Operators of a spraying gantry face its left column: a shell round the front post that carries instruments and a touch screen. x runs outward from the frame's inner face, y back from the column's front, z up from the floor.

- Post: x 140 to 220, y 10 to 90. Header: x 0 to 140, y 10 to 90, z 1,160 to 1,240. Foot plate: x 0 to 220, z 54 to 70.
- Instrument panel, flush in the front: 84 x 1,052, corners R8, centred on x 87, its foot at z 110.
- A removable back cover lies against y 90, with M4 screws at x 19 and z 100, 400, 560, 970 and 1,025.
- A top cap lies at z 1,248.
- Screen bracket on the inner side: M4 screws at y 22 and 66, z 889 and 1,071. It weighs 2 kg and is pushed with 50 N.
- Splashes and overspray; 40 a year.

One folded sheet can wrap the post on three sides and still offer a seat for the back cover. I use 2 mm DC01, laser-cut and bent three times: inner side, front, outer side, and a lip turned in behind the inner side. The shell is 224 wide, 90 deep and 1,194 high.

The lip carries the cover's five clinch nuts. It runs only from z 74 to 1,156, because foot plate and header fill the same depth; that leaves 4 mm at each end. Four more clinch nuts take the screen bracket, since 2 mm of sheet is too thin for a useful M4 thread.

The front window is 85.6 x 1,052.8. The instrument panel stands on its lower edge, with a 0.8 seam at the sides and top. Outline and window edges are broken 0.3, because hands meet them. The front has no other opening: nothing else mounts in it, and even a 9 mm hole, left open, would let splashes and overspray into the column.

The part in CadQuery (millimetres):

```python
"""Left column. Outward is -x here, so the brief's x has its sign changed; y and z are the brief's."""

import cadquery as cq

CLINCH_HOLE = 5.4
SHEET = 2
EDGE_BREAK = 0.3  # what is too long for the tumbler is brushed at the bench; drawn on the pieces whose cut edges a hand meets
OUTER = 1100
INNER = 880
TOP = 1250
TUBE = 80
PAD_T = 10
TUBE_TOP = TOP - PAD_T
POST_Y = 10  # front posts stand behind the column's face
SIDE_START = POST_Y + TUBE
FOOT_Z, FOOT_T = 54, 16
POST_Z = FOOT_Z + FOOT_T
TOP_TUBE_Z = TUBE_TOP - TUBE / 2
COLUMN_W = OUTER - INNER
COLUMN_LIP = 30  # carries the back cover
STRIP_X, STRIP_W, STRIP_FOOT, SEAM = 87, 84, 110, 0.8
STRIP_TOP = 1162
BACK_SCREW_X, BACK_SCREW_Z = 19, (100, 400, 560, 970, 1025)
SCREEN_Z = 1050
BRACKET_DROP = 143
BRACKET_SCREWS = [(y, z) for y in (22, 66) for z in (21, -BRACKET_DROP - 18)]

# Sheet along z, bent at a radius of one thickness
r_in, r_out = SHEET, 2 * SHEET
shell = (
    cq.Workplane("XY", origin=(0, 0, FOOT_Z))
    .moveTo(-COLUMN_W - SHEET, SIDE_START)
    .lineTo(-COLUMN_W - SHEET, r_out)
    .tangentArcPoint((r_out, -r_out))
    .lineTo(SHEET - r_out, 0)
    .tangentArcPoint((r_out, r_out))
    .lineTo(SHEET, SIDE_START - r_out)
    .tangentArcPoint((-r_out, r_out))
    .lineTo(-COLUMN_LIP, SIDE_START)
    .lineTo(-COLUMN_LIP, SIDE_START - SHEET)
    .lineTo(-r_in, SIDE_START - SHEET)
    .tangentArcPoint((r_in, -r_in))
    .lineTo(0, SHEET + r_in)
    .tangentArcPoint((-r_in, -r_in))
    .lineTo(-COLUMN_W + r_in, SHEET)
    .tangentArcPoint((-r_in, r_in))
    .lineTo(-COLUMN_W, SIDE_START)
    .close()
    .extrude(TOP - SHEET - FOOT_Z)
)

# the lip stops short of foot plate and header
notch_y = SIDE_START - 3 * SHEET
for z0, z1 in ((FOOT_Z, POST_Z + 4), (TOP_TUBE_Z - TUBE / 2 - 4, TOP)):
    shell = shell.cut(
        cq.Workplane("XY")
        .box(4 * COLUMN_LIP, 3 * SHEET, z1 - z0, centered=False)
        .translate((-2 * COLUMN_LIP, notch_y, z0))
    )

height = STRIP_TOP + SEAM - STRIP_FOOT  # the strip stands on the window's lower edge
window = (
    cq.Workplane("XZ")
    .center(-STRIP_X, STRIP_FOOT + height / 2)
    .rect(STRIP_W + 2 * SEAM, height)
    .extrude(-SHEET)
    .edges("|Y")
    .fillet(8)
)
back_holes = (
    cq.Workplane("XZ", origin=(0, SIDE_START, 0))
    .pushPoints([(-BACK_SCREW_X, z) for z in BACK_SCREW_Z])
    .circle(CLINCH_HOLE / 2)
    .extrude(SHEET)
)
bracket_holes = (
    cq.Workplane("YZ", origin=(SHEET, 0, 0))
    .pushPoints([(y, SCREEN_Z + z) for y, z in BRACKET_SCREWS])
    .circle(CLINCH_HOLE / 2)
    .extrude(-SHEET)
)
shell = shell.cut(window).cut(back_holes).cut(bracket_holes)


def across(edge):
    return edge.geomType() == "LINE" and abs(edge.Length() - SHEET) < 1e-4


def upright_cut(edge):
    """The upright edges of the lip's end, the notches and the outer side's end."""
    c = edge.Center()
    return (
        abs(c.x + COLUMN_LIP) < 1e-3
        or abs(c.y - notch_y) < 1e-3
        or (abs(c.y - SIDE_START) < 1e-3 and c.x < -COLUMN_W + 1)
    )


# Chamfers the outline and the window on both faces of the sheet
level = shell.faces("|Z").edges().filter(lambda e: not across(e)).vals()
upright = shell.edges("|Z").filter(upright_cut).vals()
result = shell.newObject(level + upright).chamfer(EDGE_BREAK)
```
